- Closes a mini servo's gear train, steadies its shafts, stops its travel and mounts it. Heights are from the servo's underside, x from the gear pin's axis.
- Rim: 27 x 12.5 mm at 18.2, on a case whose deck rises to 18.6.
- Gears: 10.8 mm across, at x 0 up to 22.45 and at x 6.75 up to 25.65; a 3.84 mm pinion at x 0 up to 25.85.
- Output bearing: x 6.75, 8 mm outside, from 27 to 29; 98 N sideways, and pulls on the horn. A 5.9 mm collar passes above it to 29.8.
- Output lug: 1.1 mm wide, 5.3 mm reach, top at 26.9. Stop it 95 degrees either side of +x, at 0.343 N m.
- Pin: 1.22 mm, top at 29, 55 N sideways; it stays behind when the cover lifts.
- Four 1.2 mm thread-forming screws from below at (±11.9, ±4.55), tips at 22.2.
- Mounting: 4.3 mm grommets, 35.3 apart, on a rail at 18.2.
- Label: 5.8 x 9.5 mm.
- 50,000 a year, outdoors.

PBT-GF30 keeps the shaft centres in damp air, and moulding forms seats, stops and tabs in one shot.

The cover has to lift off, so both seats are slip fits: 8.02 mm for the bearing and 1.24 for the pin. A lip 0.7 mm thick over the bearing takes a pull after 0.1 mm of float. The shaft hole is 6.2 mm, clear of the collar.

The 10.8 mm gears nearly fill the width. Beside them the 0.9 mm wall thins to 0.65, which leaves at least 0.12 mm of running room.

The lug runs in a track whose two ends are offset from the axis by half its width, so it lands flat. Contact is 1.2 mm² at 74 N, or about 60 MPa.

Each screw forms its thread in a 0.95 mm pilot and holds along about 3.5 mm. The tabs are 2.2 mm thick. Their holes open through the ends with a mouth of about 3.3 mm, narrower than the grommet, which can be pushed in sideways.

CAD program (CadQuery, mm):

```python
"""Top cover."""

import math
import cadquery as cq

LENGTH, WIDTH, CORNER_R, EDGE_R = 27, 12.5, 0.8, 0.25
HIGH_SEAM = 18.2
SHOULDER = 25
TURRET_TOP = 29.2
HEIGHT = 29.8
BOSS_TOP = 30.2
DRAFT = 0.6
ROOT_BLEND_R = 0.1
OUTPUT_X, PIN_X = 6.75, 0
BIG_LOBE_R, SMALL_LOBE_R, LOBE_BLEND_R = WIDTH / 2 - 0.01, 3.35, 2.5
DISC_D, BOSS_D, DIMPLE_D, DIMPLE_DEPTH, SHAFT_HOLE_D = 11.5, 2.5, 0.9, 0.08, 6.2
TAB_SPAN, TAB_WIDTH, TAB_THICK, TAB_EDGE_R, TAB_HOLE_D, TAB_HOLE_SPACING = 38, 12.1, 2.2, 0.15, 4.3, 35.3
LABEL_X = -8.85
LABEL_SIZE = (5.8, 9.5)
LABEL_R = 0.5
LABEL_MARGIN = 0.1
LABEL_RECESS = 0.15
WALL = 0.9
INSIDE_R = 0.3
LEAD_IN = 0.2
ROOM = (LENGTH - 2 * WALL, WIDTH - 2 * WALL)
DECK_TOP = 18.6
WHEEL_WELL_R, PINION_WELL_R, PIN_SEAT_R = 5.6, 2.4, 1.4
SCREW_PLACES = [(sx * 11.9, sy * 4.55) for sx in (1, -1) for sy in (1, -1)]
SCREW_PILOT_D = 0.95
SCREW_PILOT_TOP = 23
POST_R = 1.35
SEAT_PLAY = 0.02
CRUSH = 0.03
WHEEL_FACE, OUTPUT_FACE = {1: 0.6, 2: 0.8, 3: 1.3}, 2.9
WHEEL_GAP = {1: 0.45, 2: 0.5, 3: 0.3}  # above each wheel; 0.15 or more is left with all floats and tilts taken up
CASE_GAP, GREASE_GAP, OUTPUT_FLOAT = 0.2, 0.05, 0.1  # a grease gap lies at each end of each compound gear
WHEEL_Z = {n: DECK_TOP + CASE_GAP + sum(WHEEL_FACE[k] + WHEEL_GAP[k] for k in range(1, n)) for n in WHEEL_FACE}
OUTPUT_Z = WHEEL_Z[3] + WHEEL_FACE[3] + WHEEL_GAP[3]
PIN_BOSS_UNDER = OUTPUT_Z + OUTPUT_FACE + CASE_GAP + GREASE_GAP
PINION_BORE, RUNNING_PLAY = {1: 1.25, 2: 1.6, 3: 1.25}, 0.03
PIN_D, PIN_LENGTH, PIN_Z = PINION_BORE[1] - RUNNING_PLAY, 14, 15
UPPER_BEARING = (5, 8, 2)
UPPER_BEARING_Z = 27
RING_RELIEF = 0.1
COLLAR_Z = UPPER_BEARING_Z + UPPER_BEARING[2]
STOP_ANGLE = 95
LUG_WIDTH = 1.1
LUG_TOP = UPPER_BEARING_Z - RING_RELIEF
TRACK_R = 5.45


def level(z):
    return cq.Workplane("XY", origin=(0, 0, z))


def polar(radius, angle):
    return radius * math.cos(angle), radius * math.sin(angle)


def lean(height):
    """How far a drafted wall moves in over a height."""
    return height * math.tan(math.radians(DRAFT))


def drafted(radius, height):
    """Lower radius, upper radius and height of a cone that narrows to that radius at its top."""
    return radius + lean(height), radius, height


def cones(places, z, lower, upper, height):
    """Equal upright cones that stand on a level."""
    cone = cq.Solid.makeCone(lower, upper, height)
    return level(z).pushPoints(places).eachpoint(lambda loc: cone.moved(loc), True)


def rounded(length, width, radius):
    """A rectangle with round corners."""
    return cq.Sketch().rect(length, width).vertices().fillet(radius).reset()


def turret_outline():
    """Two lobes, over the output gear and the last pinion, with hollow blends between them."""
    small, big = cq.Vector(PIN_X, 0), cq.Vector(OUTPUT_X, 0)
    to_small, to_big, span = SMALL_LOBE_R + LOBE_BLEND_R, BIG_LOBE_R + LOBE_BLEND_R, OUTPUT_X - PIN_X
    along = (to_small**2 - to_big**2 + span**2) / (2 * span)
    blends = [small + cq.Vector(along, side * math.sqrt(to_small**2 - along**2)) for side in (1, -1)]
    on_small = [c + (small - c) * (LOBE_BLEND_R / to_small) for c in blends]
    on_big = [c + (big - c) * (LOBE_BLEND_R / to_big) for c in blends]
    middles = [c + (p + q - c * 2).normalized() * LOBE_BLEND_R for c, p, q in zip(blends, on_small, on_big)]
    return (
        level(HIGH_SEAM)
        .moveTo(on_small[0].x, on_small[0].y)
        .threePointArc((PIN_X - SMALL_LOBE_R, 0), on_small[1])
        .threePointArc(middles[1], on_big[1])
        .threePointArc((OUTPUT_X + BIG_LOBE_R, 0), on_big[0])
        .threePointArc(middles[0], on_small[0])
        .close()
    )


def room(mouth, end, post_r):
    """The hollow of a case part between two heights. It leaves a screw post in each corner, and all its corners are round."""
    outline = (
        cq.Sketch()
        .rect(*ROOM)
        .push(SCREW_PLACES)
        .circle(post_r, mode="s")
        .reset()
        .clean()
        .vertices()
        .fillet(INSIDE_R + LEAD_IN)
        .reset()
    )
    return (
        level(mouth)
        .placeSketch(outline)
        .extrude(end - mouth, taper=DRAFT)
        .faces(">Z")
        .edges()
        .fillet(INSIDE_R)
    )


def top_cover_skin():
    """The top cover's outside, as one solid."""
    tab_holes = [(-TAB_HOLE_SPACING / 2, 0), (TAB_HOLE_SPACING / 2, 0)]
    tabs = (
        level(HIGH_SEAM)
        .placeSketch(rounded(TAB_SPAN, TAB_WIDTH, CORNER_R))
        .extrude(TAB_THICK, taper=DRAFT)
        .cut(cones(tab_holes, HIGH_SEAM, TAB_HOLE_D / 2, TAB_HOLE_D / 2 + lean(TAB_THICK), TAB_THICK))
        .faces(">Z")
        .edges()
        .fillet(TAB_EDGE_R)
    )
    skin = (
        level(HIGH_SEAM)
        .placeSketch(rounded(LENGTH, WIDTH, CORNER_R))
        .extrude(SHOULDER - HIGH_SEAM, taper=DRAFT)
        .faces(">Z")
        .edges()
        .fillet(EDGE_R)
    )
    # Turret, raised disc over the bearing, and pin boss with its gate dimple
    turret = turret_outline().extrude(TURRET_TOP - HIGH_SEAM, taper=DRAFT)
    skin = skin.union(turret).faces(">Z").edges().fillet(EDGE_R)
    for x, d, top in ((OUTPUT_X, DISC_D, HEIGHT), (PIN_X, BOSS_D, BOSS_TOP)):
        raised = level(TURRET_TOP).center(x, 0).circle(d / 2).extrude(top - TURRET_TOP, taper=DRAFT)
        skin = skin.union(raised).faces(">Z").edges().fillet(EDGE_R)
    turret_roof = skin.faces("|Z").filter(lambda f: abs(f.Center().z - TURRET_TOP) < EDGE_R).val()
    skin = skin.newObject(turret_roof.innerWires()[0].Edges()).fillet(ROOT_BLEND_R)
    skin = skin.cut(
        cones([(PIN_X, 0)], BOSS_TOP - DIMPLE_DEPTH, DIMPLE_D / 2 - DIMPLE_DEPTH, DIMPLE_D / 2, DIMPLE_DEPTH)
    )
    # Label recess
    label = (
        level(SHOULDER - LABEL_RECESS)
        .center(LABEL_X, 0)
        .placeSketch(rounded(*(size + 2 * LABEL_MARGIN for size in LABEL_SIZE), LABEL_R))
        .extrude(LABEL_RECESS)
    )
    return skin.cut(label).union(tabs)


ceiling, seat_r, track_top = SHOULDER - WALL, (UPPER_BEARING[1] + SEAT_PLAY) / 2, LUG_TOP + CASE_GAP
pin_r, stop = (PIN_D + SEAT_PLAY) / 2, math.radians(STOP_ANGLE)
output, pin = [(OUTPUT_X, 0)], [(PIN_X, 0)]

# Gear room and screw posts
cover = (
    top_cover_skin()
    .cut(room(HIGH_SEAM, ceiling, POST_R))
    .cut(cones(SCREW_PLACES, HIGH_SEAM, *drafted(SCREW_PILOT_D / 2, SCREW_PILOT_TOP - HIGH_SEAM)))
    .cut(cones(SCREW_PLACES, HIGH_SEAM, SCREW_PILOT_D / 2 + LEAD_IN, SCREW_PILOT_D / 2, LEAD_IN))
)

# Wells for the wheels and the last pinion
for place, top in ((output, PIN_BOSS_UNDER), (pin, OUTPUT_Z + CASE_GAP)):
    depth = top - HIGH_SEAM
    cover = cover.cut(cones(place, HIGH_SEAM, WHEEL_WELL_R, WHEEL_WELL_R - lean(depth), depth))
cover = cover.cut(cones(pin, ceiling, *drafted(PINION_WELL_R, PIN_BOSS_UNDER - ceiling)))

# The lug's track, whose two flat ends are the stops
track = (
    cq.Sketch()
    .push(output)
    .circle(TRACK_R)
    .reset()
    .push([(OUTPUT_X - LUG_WIDTH / 2 / math.sin(stop), 0)])
    .polygon([(0, 0), polar(WIDTH, stop), (-WIDTH, 0), polar(WIDTH, -stop), (0, 0)], mode="s")
    .reset()
    .clean()
)
cover = cover.cut(level(PIN_BOSS_UNDER).placeSketch(track).extrude(track_top - PIN_BOSS_UNDER, taper=DRAFT))

# Bearing seat, whose lip takes a pull on the output, and shaft hole
seat = level(PIN_BOSS_UNDER).center(OUTPUT_X, 0).circle(seat_r).extrude(COLLAR_Z + OUTPUT_FLOAT - PIN_BOSS_UNDER)
cover = (
    cover.cut(seat)
    .cut(cones(output, PIN_BOSS_UNDER, *drafted(seat_r + CRUSH, track_top - PIN_BOSS_UNDER)))
    .cut(cones(output, PIN_BOSS_UNDER, seat_r + LEAD_IN, seat_r, LEAD_IN))
    .cut(cones(output, PIN_BOSS_UNDER, *drafted(SHAFT_HOLE_D / 2, HEIGHT - PIN_BOSS_UNDER)))
    .cut(cones(output, track_top, seat_r + CRUSH, seat_r, LEAD_IN))
)

# The small lobe is cored out round the pin's seat
core = (
    level(PIN_BOSS_UNDER)
    .center(PIN_X, 0)
    .moveTo(0, PINION_WELL_R)
    .threePointArc((-PINION_WELL_R, 0), (0, -PINION_WELL_R))
    .lineTo(0, -PIN_SEAT_R)
    .threePointArc((-PIN_SEAT_R, 0), (0, PIN_SEAT_R))
    .close()
    .extrude(TURRET_TOP - WALL - PIN_BOSS_UNDER, taper=DRAFT)
)
pin_hole = (
    level(PIN_BOSS_UNDER).center(PIN_X, 0).circle(pin_r).extrude(PIN_Z + PIN_LENGTH + CASE_GAP - PIN_BOSS_UNDER)
)
cover = cover.cut(core).cut(pin_hole).cut(cones(pin, PIN_BOSS_UNDER, pin_r + LEAD_IN, pin_r, LEAD_IN))

result = cover
```
